The front wall of an instrument's case is 1.5 mm steel with large openings, stands on its bent foot alone and carries the bezel with the controls, so two stays in each case, 600 a year, must tie its top to the floor. Measured from the inner corner of wall and floor, each stay runs from an M4 thread 191.5 mm up the wall to another 86.5 mm back on the floor, in one upright plane; beside the upper thread, 14 mm outward and 5 mm lower, sits a screw head 7.6 mm across, and a circuit board begins 99.5 mm behind the wall. Allow for a hand that pushes or pulls the wall with 40 N at the height of the upper threads, indoors at room temperature.

A hand near one end of the wall loads almost only the stay there, so each must take the whole 40 N. A strip that slopes 22.4 degrees from the wall turns those 40 N into 40 / sin 22.4° = 105 N along itself.

Pulling is easy for a strip; pushing could buckle it. At 16 x 1.5 mm and 193 mm between bends it buckles at about 9.87 x 210,000 x 4.5 / 193² = 250 N, even with ends free to turn. A plain flat strip is therefore enough, without flanges. At 16 mm wide it also passes the neighbouring screw head with 14 - 8 - 3.8 = 2.2 mm to spare.

It is laser-cut from galvanised sheet and folded twice, by 22 and 68 degrees, so that one tab lies flat on the wall and the other on the floor. That needs no tool of its own at 600 a year, and the sheet brings its zinc with it. The holes are 5 mm for M4 screws: the play takes up errors in the two folds.

The model, in FreeCAD:

```python
"""Brace. The inner corner of wall and floor lies at y = 25.5, z = 13.5; y runs to the rear, z up."""

import FreeCAD as App
import Part
from FreeCAD import Vector

BEZEL_Y = 24
FOOT_H = 12
SHEET = 1.5
BEND_R = 1.5
FLOOR_Z = FOOT_H + SHEET
BRACE_W = 16
BRACE_Y = 112
BRACE_Z = 205
BRACE_TAB = 12
BRACE_END = 7


def folded(points, t, r, width):
    """A sheet of thickness t that is bent through the points (y, z) of its middle line, centred on x = 0."""
    points = [Vector(0, *p) for p in points]
    ways = [(b - a).normalize() for a, b in zip(points, points[1:])]
    turns = list(zip(ways[:1] + ways, ways + ways[-1:]))
    mitres = [(a + b).cross(Vector(t / 2, 0, 0)) * (1 / (1 + a.dot(b))) for a, b in turns]
    corners = [p + m for p, m in zip(points, mitres)] + [p - m for p, m in zip(points, mitres)][::-1]
    section = Part.Face(Part.makePolygon(corners + corners[:1]))
    sheet = section.translated(Vector(-width / 2, 0, 0)).extrude(Vector(width, 0, 0))
    for p, m, (a, b) in list(zip(points, mitres, turns))[1:-1]:
        outward = m if a.cross(b).x > 0 else -m
        for corner, radius in ((p + outward, r + t), (p - outward, r)):
            edge = min(sheet.Edges, key=lambda e: e.CenterOfMass.distanceToPoint(corner))
            sheet = sheet.makeFillet(radius, [edge])
    return sheet


y, z = BEZEL_Y + 1.5 * SHEET, FLOOR_Z + SHEET / 2
brace = folded(
    [(y, BRACE_Z + BRACE_END), (y, BRACE_Z - BRACE_TAB), (BRACE_Y - BRACE_TAB, z), (BRACE_Y + BRACE_END, z)],
    SHEET, BEND_R, BRACE_W)
brace = brace.cut(Part.makeCylinder(2.5, 2 * SHEET, Vector(0, y - SHEET, BRACE_Z), Vector(0, 1, 0)))
brace = brace.cut(Part.makeCylinder(2.5, 2 * SHEET, Vector(0, BRACE_Y, z - SHEET)))

result = brace
Part.show(result)
```
